- Links a therapy robot's hand grip to a passive wrist pivot, which swings 45° each way.
- Datum: pivot axis; forward is toward the grip, mm.
- Pivot pin: 10 diameter pressed shank with a 14 diameter, 90° countersunk head, flush on top. Springs on the pin clamp the part with 1,130 N onto a friction washer of 44 diameter, giving about 5 Nm.
- A fixed steel peg, 6 diameter, rises 14 behind the pivot and reaches 4.5 above the washer. It must end the swing.
- Grip: stands on top at 70, with an M5 thread in its base.
- Glove sole, on top: clamped by a plate with M3 threads at 33 and 47. Screws enter from below.
- Worst load: 180 N vertical at the grip.
- Hundreds of small swings a session; 100 a year, both hands.

The part is at once a lever, a friction face and a stop, and a flat plate can do all three. I cut it from 5 mm 6061. Hard anodising gives the underside a wear-resistant face for the washer.

The outline is a 44 mm wide slot shape, from 22 mm behind the pivot to 86 mm ahead. Its rear end matches the washer, so all of the washer bears except under the stop slot. At the washer's front edge the grip load bends it with 180 N × 48 mm = 8.6 Nm. Over 44 × 5 mm, that is 47 MPa. An upward pull is worse, because the pin's head then holds the plate down and it bends across the pivot hole: 180 N × 70 mm = 12.6 Nm. Over the 34 × 5 mm left there, less the countersink, that is about 94 MPa, a third of the 276 MPa at which 6061-T6 yields.

A curved slot, 6.5 mm wide on a 14 mm radius, runs over the peg. Its ends stop the swing at about 45° each way, without another part.

The pivot hole is reamed for the press fit and countersunk, so the pin's head lies flush under the glove. The grip screw is countersunk from below. The plate is symmetrical and serves either hand.

The part in build123d (millimetres):

```python
"""Hand plate. Its origin is on the wrist pivot."""

from math import hypot
from build123d import *

CLEARANCE = {2.5: 2.9, 3: 3.4, 4: 4.5, 5: 5.5, 6: 6.6, 8: 9, 10: 11}
WRIST_RANGE = (-45, 45)
WRIST_AT = 60
GRIP_AT = 130
HAND_PLATE_T = 5
HAND_PLATE_R = 22
WRIST_PEG = 6
WRIST_PEG_AT = 14
WRAP_SCREWS = [(33, 0), (47, 0)]
WRIST_PIN = 10
WRIST_PIN_HEAD = 14
DOWN = (Align.CENTER, Align.CENTER, Align.MAX)


def face_at(origin, normal=(0, 0, 1), x=(1, 0, 0)):
    return Plane(origin, x_dir=x, z_dir=normal)


def top(z):
    return Plane.XY.offset(z)


def underside(z):
    return face_at((0, 0, z), (0, 0, -1))


def drill(face, spots, diameter, depth):
    with Locations(face), Locations(*spots):
        Cylinder(diameter / 2, depth, align=DOWN, mode=Mode.SUBTRACT)


def countersink(face, spots, size, depth):
    """Clearance holes for ISO 10642 screws."""
    drill(face, spots, CLEARANCE[size], depth)
    with Locations(face), Locations(*spots):
        Cone(size / 2, 1.12 * size, 0.62 * size, align=DOWN, mode=Mode.SUBTRACT)


def outline(points):
    """A polygon; a third number rounds that corner."""
    twice_area = sum(a[0] * b[1] - a[1] * b[0] for a, b in zip(points, points[1:] + points[:1]))
    with BuildSketch() as sketch:
        Polygon(*(p[:2] for p in (points if twice_area > 0 else points[::-1])), align=None)
        for x, y, radius in (p for p in points if len(p) == 3):
            fillet(sketch.vertices().sort_by_distance((x, y, 0))[0], radius)
    return sketch.sketch


def chamfered(points):
    """The corners of a turned section; a third number chamfers that corner."""
    out = []
    for before, point, after in zip(points[-1:] + points, points, points[1:] + points[:1]):
        for other in (before, after) if len(point) == 3 else ():
            share = point[2] / hypot(other[0] - point[0], other[1] - point[1])
            out.append((point[0] + share * (other[0] - point[0]), point[1] + share * (other[1] - point[1])))
        out += [point] * (len(point) == 2)
    return out


def turn(section, mode=Mode.ADD):
    revolve(Plane.XZ * outline(chamfered(section)), Axis.Z, mode=mode)


def arc_slot(radius, start, end, width):
    with BuildSketch() as sketch:
        with BuildLine():
            path = CenterArc((0, 0), radius, start, end - start)
        SlotArc(path, width)
    return sketch.sketch


reach = GRIP_AT - WRIST_AT
with BuildPart() as plate:
    with BuildSketch():
        with Locations((reach / 2 - 3, 0)):
            SlotCenterToCenter(reach - 6, 2 * HAND_PLATE_R)
        add(arc_slot(WRIST_PEG_AT, 180 + WRIST_RANGE[0] + 0.8, 180 + WRIST_RANGE[1] - 0.8, WRIST_PEG + 0.5), mode=Mode.SUBTRACT)
    extrude(amount=HAND_PLATE_T)
    turn([(0, 0), (WRIST_PIN / 2, 0), (WRIST_PIN / 2, HAND_PLATE_T - (WRIST_PIN_HEAD - WRIST_PIN) / 2), (WRIST_PIN_HEAD / 2, HAND_PLATE_T), (0, HAND_PLATE_T)], Mode.SUBTRACT)
    drill(top(HAND_PLATE_T), WRAP_SCREWS, CLEARANCE[3], HAND_PLATE_T)
    countersink(underside(0), [(reach, 0)], 5, HAND_PLATE_T)

result = plate.part
```
